Bracket that hangs a drone's left spray boom on its rear leg and lets it fold forward by hand. Datum: the boom's pivot axis, z up along it, x outboard.

- Leg: 20 mm tube. At z = 0 its axis passes x = −38; its top leans inboard, 11.5° from the pivot axis. It has a 3.1 mm cross hole, fore and aft, at z = 24.
- Another joint surrounds the leg up to 17.3 mm above z = 0 and reaches 22 mm from its axis towards the pivot. Inboard of the leg it has an upright flange, 3.5 mm to each side of y = 0, whose outboard edge rises from x = −55.6, z = 15.3 towards x = −59.6, z = 24.1.
- Pivot bolt: 6 mm shoulder, 16 mm long, head 10 mm, put in from above. Boom, washers and springs take 11 mm of the shoulder, below z = 0.5, and press with 1,200 N.
- Above z = 0 the boom is a 16 mm round that begins, square to its length, 8.05 mm from the pivot.
- Stops: 12° forward of straight outboard when working, 90° when folded.
- Boom load: 1.4 N m, any way.
- Wet, outdoors. 200 a year.

The leg's seat and the pivot stand 11.5° apart, and 200 a year pays for no die, so the bracket is milled from a 6061-T6 block, with the seat bored on an angle plate.

- The grip on the leg lies from z = 19 to 29, above the other joint's sleeve but beside its flange. Below it the block is cut away up to x = −13, which clears that joint by about 3 mm. The grip's lower inboard edge, if left square, would run 0.08 mm into the flange. It therefore has a 2 mm chamfer at 45°, which leaves a gap of about 0.8 mm and 3.3 mm of wall.
- The grip has 4.5 mm of wall, thinning to 3.3 mm at its upper inboard edge because the seat leans, a 1 mm slit and an M3 pinch screw. A second M3 screw enters the leg's cross hole, so the collar can neither turn nor slide.
- The bolt's head sits on a floor 5 mm thick, the 16 mm shoulder less the 11 mm stack. The springs shear it at 1,200 / (π × 10 × 5) = 8 MPa.
- The lug round the pivot is its own stop. One flat, 8 mm from the axis, meets the boom's shoulder at 12°. The lug's front side, also at 8 mm, meets it at 90°. A round of 8 mm joins them, so the boom swings past.

CAD program (CadQuery, mm):

```python
"""Left boom collar."""

import math
import cadquery as cq

CLEAR = {3: 3.4, 4: 4.5, 5: 5.5, 6: 6.6}
DISCS_H = 3
GEAR_D = 20
LEAN = 21.5
BOOM_D = 16
BOOM_RISE = 10
BOOM_SWEEP = 12
BOOM_OUT = 38
BOOM_FOLD = 90 - BOOM_SWEEP
EYE_BACK = 6.5
LAP = 0.5
BOLT_D = 6
BOLT_L = 16
BOLT_PLAY = 0.05
THRUST_T = 2 * LAP
PIVOT_STACK = 2 * THRUST_T + EYE_BACK - LAP + DISCS_H
BOLT_SUNK = BOLT_L - PIVOT_STACK
COLLAR_LOW, COLLAR_T, COLLAR_R, COLLAR_BOLT, COLLAR_LUG = 19, 10, 14.5, LAP + BOLT_SUNK, -13
COLLAR_MID = COLLAR_LOW + COLLAR_T / 2
COLLAR_X = -BOOM_OUT - COLLAR_MID * math.tan(math.radians(LEAN - BOOM_RISE))
COLLAR_CHAMFER = 2  # on the grip's lower inboard edge, beside the other joint's flange


def outline(corners, plane):
    """A closed wire on the workplane from corners (x, y) or (x, y, radius)."""
    spots, runs = [cq.Vector(c[0], c[1]) for c in corners], []
    for k, (corner, spot) in enumerate(zip(corners, spots)):
        back, on = (spots[k - 1] - spot).normalized(), (spots[(k + 1) % len(spots)] - spot).normalized()
        r, half = corner[2] if len(corner) > 2 else 0, back.getAngle(on) / 2
        runs.append([spot + back * (r / math.tan(half)), spot + (back + on).normalized() * (r / math.sin(half) - r), spot + on * (r / math.tan(half))] if r else [spot])
    wire, last = plane.moveTo(runs[0][0].x, runs[0][0].y), runs[0][0]
    for run in runs:
        if (run[0] - last).Length > 1e-5:
            wire = wire.lineTo(run[0].x, run[0].y)
        if len(run) > 1:
            wire = wire.threePointArc(run[1], run[2])
        last = run[-1]
    return wire.close()


def turn_xy(spot, angle):
    (x, y), a = spot, math.radians(angle)
    return x * math.cos(a) - y * math.sin(a), x * math.sin(a) + y * math.cos(a)


SLIT = 1
COLLAR_TILT = math.radians(BOOM_RISE - LEAN)
COLLAR_WAY = (math.sin(COLLAR_TILT), 0, math.cos(COLLAR_TILT))  # the leg, seen from the boom's pivot
COLLAR_TOP, COLLAR_EARS, COLLAR_SCREW, COLLAR_BORE = COLLAR_LOW + COLLAR_T, 24, 19.5, 10.5
LUG_NOSE = [(BOOM_D / 2 * math.tan(math.radians(BOOM_FOLD / 2)), -BOOM_D / 2, BOOM_D / 2), (*turn_xy((BOOM_D / 2, 12), -BOOM_SWEEP), 1.5)]
COLLAR_OUTLINE = [*LUG_NOSE, (COLLAR_X + 6, COLLAR_R, 4.5), (COLLAR_X + 6, COLLAR_EARS, 2), (COLLAR_X - 6, COLLAR_EARS, 2), (COLLAR_X - 6, COLLAR_R - 0.5, 4.5), (COLLAR_X - COLLAR_R, 8, 10),
                  (COLLAR_X - COLLAR_R, -COLLAR_R, COLLAR_R), (COLLAR_X + 10, -COLLAR_R, 10), (COLLAR_X + 22, -BOOM_D / 2, 6)]


def make_left_boom_collar():
    collar = outline(COLLAR_OUTLINE, cq.Workplane("XY", origin=(0, 0, LAP))).extrude(COLLAR_TOP - LAP)
    collar = collar.cut(cq.Workplane("XY").box(100 + COLLAR_LUG, 100, COLLAR_LOW, centered=False).translate((-100, -50, 0)))

    inboard, c = COLLAR_X - COLLAR_R, COLLAR_CHAMFER
    corner = (
        cq.Workplane("XZ")
        .polyline([(inboard - c, COLLAR_LOW - c), (inboard + 2 * c, COLLAR_LOW - c), (inboard - c, COLLAR_LOW + 2 * c)])
        .close()
        .extrude(GEAR_D, both=True)
    )
    leg = cq.Workplane(cq.Plane((-BOOM_OUT, 0, 0), (0, 1, 0), COLLAR_WAY)).circle(GEAR_D / 2).extrude(50)
    slit = cq.Workplane("XY", origin=(COLLAR_X, 0, COLLAR_LOW)).box(SLIT, 30, COLLAR_T, centered=(True, False, False))
    collar = collar.cut(corner).cut(leg).cut(slit)

    screw = cq.Workplane("YZ", origin=(COLLAR_X, COLLAR_SCREW, COLLAR_MID))
    collar = collar.cut(screw.circle(CLEAR[3] / 2).extrude(-8))
    collar = collar.cut(screw.circle(3 / 2).extrude(8))
    collar = collar.cut(cq.Workplane("XZ", origin=(COLLAR_X, 0, COLLAR_MID)).circle(3 / 2).extrude(GEAR_D))

    collar = collar.cut(cq.Workplane("XY").circle((BOLT_D + BOLT_PLAY) / 2).extrude(COLLAR_TOP))
    collar = collar.cut(cq.Workplane("XY", origin=(0, 0, COLLAR_BOLT)).circle(COLLAR_BORE / 2).extrude(COLLAR_TOP))
    return collar


result = make_left_boom_collar()
```
